- Joins a robot joint's gear to the next link. Datum: the face that seats on the link; 0° is the locking screw.
- Link: a recess 110 mm across and 7 mm deep. Ten M4 hexagon screws with 8 mm washers already stand in it on a 99 mm circle at ±30° to ±150°, with a 3 mm guide pin at 180°. They can be reached only from the side, after the flange is on. An M3 screw locks it radially, 3.5 mm up.
- Ring gear: face at 12.35 mm, ground outside 84.98 mm, bore 63 mm, sixteen M4 threads on a 77 mm circle from 11.25°, a 3 mm dowel at 180°.
- Motor axle bearing: 37 mm outside, 7 mm wide, ending 0.5 mm above the gear's face, with a 1 mm spring washer behind. It must run true to the gear.
- Wire tube: a bonded foot 24.94 mm across and 2.5 mm thick, bore 13 mm.
- Grease must reach the gear without dismantling.
- 150 N m peak. 4,500 a year.

The screws stand in place before the flange arrives, so it has keyholes. An 8.5 mm entry passes the 8 mm washer, and a 4.5 mm slot runs 10° on. That is 8.6 mm of travel; the washer needs 8.25 mm to leave the entry.

I turn it from aluminium 6061-T6, mill the slots and anodise it. The lip is 109.9 mm across and 7 mm thick.

A collar 4 mm high takes the ring gear by its ground outside, with 0.02 mm of play. It is bored in one cut with the 37 mm bearing seat, so axle and gear share an axis. Below the seat, a 25 mm pocket takes the wire tube's foot.

Sixteen counterbored M4 screws hold the gear. Shared evenly, 150 N m is 243 N on each.

The locking screw's hole is drilled on, 26.5 mm deep, and meets a 2.5 mm hole that opens inside the gear's bore. With the screw out, it is the grease port.

The model, in CadQuery:

```python
"""Large output flange."""

from math import cos, radians, sin, tan
import cadquery as cq

SHOULDER_OFFSET = 135.85  # axis 1 to the upper arm
SEAM_PLAY = 0.1
LEAD_IN = 0.5
EDGE_BREAK = 0.3
PITCH = {2: 0.4, 3: 0.5, 4: 0.7, 6: 1, 8: 1.25}
CLEARANCE = {2: 2.2, 3: 3.4, 4: 4.5, 6: 6.6}
COUNTERBORE = {3: (6, 3.4), 4: (8, 4.4), 6: (11, 6.4)}

side_x, lip_t = 63.5, 7
flange_d, seam_r, screw, keyhole_d = 110, 49.5, 4, 8.5
twist = 10  # far enough that each washer leaves its entry hole and sits on both sides of the slot
# hat-type strain wave gear, catalogue size 25
gear_z = -60
ring_d, ring_bore, ring_screw_r, ring_screws, pilot_h = 85, 63, 38.5, 16, 4
# bearing (bore, outside, width, inner ring)
front_bearing = (25, 37, 7, 28.8)
# wire tube and its foot (diameter, thickness)
tube_bore = 13
tube_foot = (25, 2.5)

SEAM_ANGLES = [side * a for side in (1, -1) for a in range(30, 180, 30)]  # five screws a side
GUIDE_PIN_D, GUIDE_PIN_IN, ALIGNMENT_THREAD = 3, 3, 5
PILOT_WALL = 1.5
SPRING_GAP = 1
GREASE_D = 2.5
EXIT_R = 1.5

# heights at which the parts stand
out_z = side_x - SHOULDER_OFFSET
flange_h = gear_z - out_z
front_z = gear_z + 0.5 - front_bearing[2]
tube_z = front_z - SPRING_GAP - tube_foot[1]
grease_r = ring_bore / 2 - 3


def polar(r, angle):
    return (r * cos(radians(angle)), r * sin(radians(angle)))


def arc_slot(r, start, end, width):
    inner, outer, middle = r - width / 2, r + width / 2, (start + end) / 2
    return (
        cq.Workplane("XY")
        .moveTo(*polar(outer, start))
        .threePointArc(polar(outer, middle), polar(outer, end))
        .tangentArcPoint(polar(inner, end), relative=False)
        .threePointArc(polar(inner, middle), polar(inner, start))
        .tangentArcPoint(polar(outer, start), relative=False)
        .close()
    )


def drill_cut(d, depth, mouth_d=0, mouth_depth=0):
    """What a 140 degree drill takes out below z = 0, widened at the mouth by a tap or reamer."""
    mouth = [(mouth_d / 2, 0), (mouth_d / 2, -mouth_depth), (d / 2, -mouth_depth)] if mouth_d else [(d / 2, 0)]
    return (
        cq.Workplane("XZ")
        .polyline([(0, 0), *mouth, (d / 2, -depth), (0, -depth - d / 2 * tan(radians(20)))])
        .close()
        .revolve(360, (0, 0, 0), (0, 1, 0))
    )


def output_flange():
    """A collar takes the ring gear by its ground outside; it is bored in one cut with the front bearing's seat."""
    seat_r, floor = front_bearing[1] / 2, front_z - SPRING_GAP - out_z
    lip_r, neck_r, ring_r = (flange_d - SEAM_PLAY) / 2, ring_d / 2 + PILOT_WALL, ring_d / 2
    top, foot_r, ledge, bore_r = flange_h + pilot_h, tube_foot[0] / 2, tube_z - out_z, tube_bore / 2
    return (
        cq.Workplane("XZ")
        .moveTo(bore_r + EXIT_R, 0)
        .lineTo(lip_r - LEAD_IN, 0)
        .lineTo(lip_r, LEAD_IN)
        .lineTo(lip_r, lip_t - EDGE_BREAK)
        .lineTo(lip_r - EDGE_BREAK, lip_t)
        .lineTo(neck_r + 0.5, lip_t)
        .tangentArcPoint((-0.5, 0.5))
        .lineTo(neck_r, top - EDGE_BREAK)
        .lineTo(neck_r - EDGE_BREAK, top)
        .lineTo(ring_r + EDGE_BREAK, top)
        .lineTo(ring_r, top - EDGE_BREAK)
        .lineTo(ring_r, flange_h)
        .lineTo(seat_r + EDGE_BREAK, flange_h)
        .lineTo(seat_r, flange_h - EDGE_BREAK)
        .lineTo(seat_r, floor)
        .lineTo(foot_r + EDGE_BREAK, floor)
        .lineTo(foot_r, floor - EDGE_BREAK)
        .lineTo(foot_r, ledge)
        .lineTo(bore_r, ledge)
        .lineTo(bore_r, EXIT_R)
        .tangentArcPoint((EXIT_R, -EXIT_R))
        .close()
        .revolve(360, (0, 0, 0), (0, 1, 0))
    )


flange = output_flange()

# slots through the lip: the screw heads pass at the wide ends, and the twist stops at the narrow ones
for a in SEAM_ANGLES:
    flange = flange.cut(arc_slot(seam_r, a, a + twist, CLEARANCE[screw]).extrude(lip_t))
flange = flange.cut(
    cq.Workplane("XY")
    .pushPoints([polar(seam_r, a + twist) for a in SEAM_ANGLES])
    .circle(keyhole_d / 2)
    .extrude(lip_t)
)
flange = flange.cut(arc_slot(seam_r, 180, 180 + twist, GUIDE_PIN_D + 0.2).extrude(lip_t))

flange = (
    flange.faces("<Z")
    .workplane(origin=(0, 0, 0))
    .polarArray(ring_screw_r, 180 / ring_screws, 360, ring_screws)
    .cboreHole(CLEARANCE[screw], *COUNTERBORE[screw])
)

# the alignment screw's thread goes on as the gear's grease way
flange = flange.cut(
    drill_cut(3 - PITCH[3], flange_d / 2 - grease_r, 3, ALIGNMENT_THREAD)
    .rotate((0, 0, 0), (0, 1, 0), 90)
    .translate((flange_d / 2, 0, lip_t / 2))
)
flange = flange.cut(drill_cut(GREASE_D, flange_h - lip_t / 2).translate((grease_r, 0, flange_h)))

# the dowel that clocks the flange to the ring gear, between two screws
flange = flange.cut(
    drill_cut(GUIDE_PIN_D - 0.2, GUIDE_PIN_IN + 0.7, GUIDE_PIN_D, GUIDE_PIN_IN)
    .translate((-ring_screw_r, 0, flange_h))
)

result = flange
```
